- Turns the ball screw nut that lifts a robot's tool shaft.
- The nut's lower face is the datum: 40 mm across, with a centring recess 25 mm across and 2 deep, and four M4 threads, 12 deep, on a 31 mm circle.
- The 20 mm shaft passes through the middle and slides and turns there.
- The belt has a 3 mm round-tooth (HTD) profile and is 9 mm wide; its middle runs 20.85 mm below the nut's face. The motor's pulley has 36 teeth and flanges, and the nut must turn at two thirds of its speed.
- Torque at the nut: 1.4 N m at peak, reversing at every stroke.
- The surrounding housing has a 60 mm bore. Toward the motor it is open for the belt, 66 mm wide and up to 12 mm below the nut's face. Screws can be reached only from below.
- 1,000 are needed a year.

Two thirds of the motor's speed means 54 teeth, 50.8 mm across the tips, which fits the 60 mm bore with the belt on. Cutting teeth for 1,000 pulleys a year is not worthwhile when toothed 6061 bar can be bought. The pulley is sawn from that bar and turned, and the teeth stay only where the belt runs.

The toothed face is 11.4 mm wide, 1.2 mm more than the belt on each side. It needs no flanges, since the motor's pulley has them. Above it a 40 mm hub reaches up to the nut's face, and a spigot of 24.98 mm, 1.5 high, centres it in the recess. The bore of 21.5 mm clears the shaft by 0.75 mm all round.

Four 4.5 mm holes run the whole length, so M4 screws go in from below. At peak they share 1.4 / 0.0155 = 90 N.

The part in CadQuery (millimetres):

```python
"""Screw nut pulley. The nut's lower face is at z = 92, and the pulley hangs below it."""

import math
import cadquery as cq

LEAD_IN = 0.3
CLEAR = {3: 3.4, 4: 4.5, 5: 5.5, 6: 6.6, 8: 9, 10: 10.5}
FIT = 0.02

HTD3 = dict(pitch=3, land=0.38, groove=1.28, groove_r=0.9, tip=0.25)
BELT3 = dict(form=HTD3, big=54, width=9)
PULLEY_HUB, PULLEY_FLANGE, PULLEY_PLAY = 7.5, 1.2, 1.3


def pitch_r(belt, teeth):
    return teeth * belt["form"]["pitch"] / (2 * math.pi)


def tip_r(belt, teeth):
    return pitch_r(belt, teeth) - belt["form"]["land"]


PLATE3_Z = 85
WHEEL_SPARE = 1.2


def belt_z(hub_end, belt):
    return hub_end - PULLEY_HUB - PULLEY_FLANGE - (belt["width"] + PULLEY_PLAY) / 2


BELT3_Z = belt_z(PLATE3_Z, BELT3)
NUT = dict(face=40, recess=25)  # the ball screw nut and its bearing
SCREW_NUT_Z = 92
PULLEY_BORE = 21.5
PULLEY_SPIGOT = 1.5


def toothed(belt, teeth, z0, z1):
    """A length of HTD pulley, with a tooth on +x."""
    tip, form = tip_r(belt, teeth), belt["form"]
    slot_r = tip - form["groove"] + form["groove_r"] + form["pitch"] / 2
    return (
        cq.Workplane("XY", origin=(0, 0, z0))
        .circle(tip)
        .extrude(z1 - z0)
        .polarArray(slot_r, 0, 360, teeth)
        .slot2D(form["pitch"] + 2 * form["groove_r"], 2 * form["groove_r"])
        .cutThruAll()
        .edges("|Z")
        .filter(lambda e: math.hypot(e.Center().x, e.Center().y) > tip - 0.01)
        .fillet(form["tip"])
        .rotate((0, 0, 0), (0, 0, 1), 180 / teeth)
    )


def face_of(belt, z):
    return z - belt["width"] / 2 - WHEEL_SPARE, z + belt["width"] / 2 + WHEEL_SPARE


z0, z1 = face_of(BELT3, BELT3_Z)

hub = cq.Workplane("XY", origin=(0, 0, z1)).circle(NUT["face"] / 2).extrude(SCREW_NUT_Z - z1)
spigot = (
    cq.Workplane("XY", origin=(0, 0, SCREW_NUT_Z))
    .circle((NUT["recess"] - FIT) / 2)
    .extrude(PULLEY_SPIGOT)
    .faces(">Z")
    .edges()
    .chamfer(LEAD_IN)
)

result = (
    toothed(BELT3, BELT3["big"], z0, z1)
    .union(hub)
    .union(spigot)
    .faces(">Z")
    .workplane(origin=(0, 0, 0))
    .hole(PULLEY_BORE)
    .polarArray(31 / 2, 45, 360, 4)
    .hole(CLEAR[4])
)
```
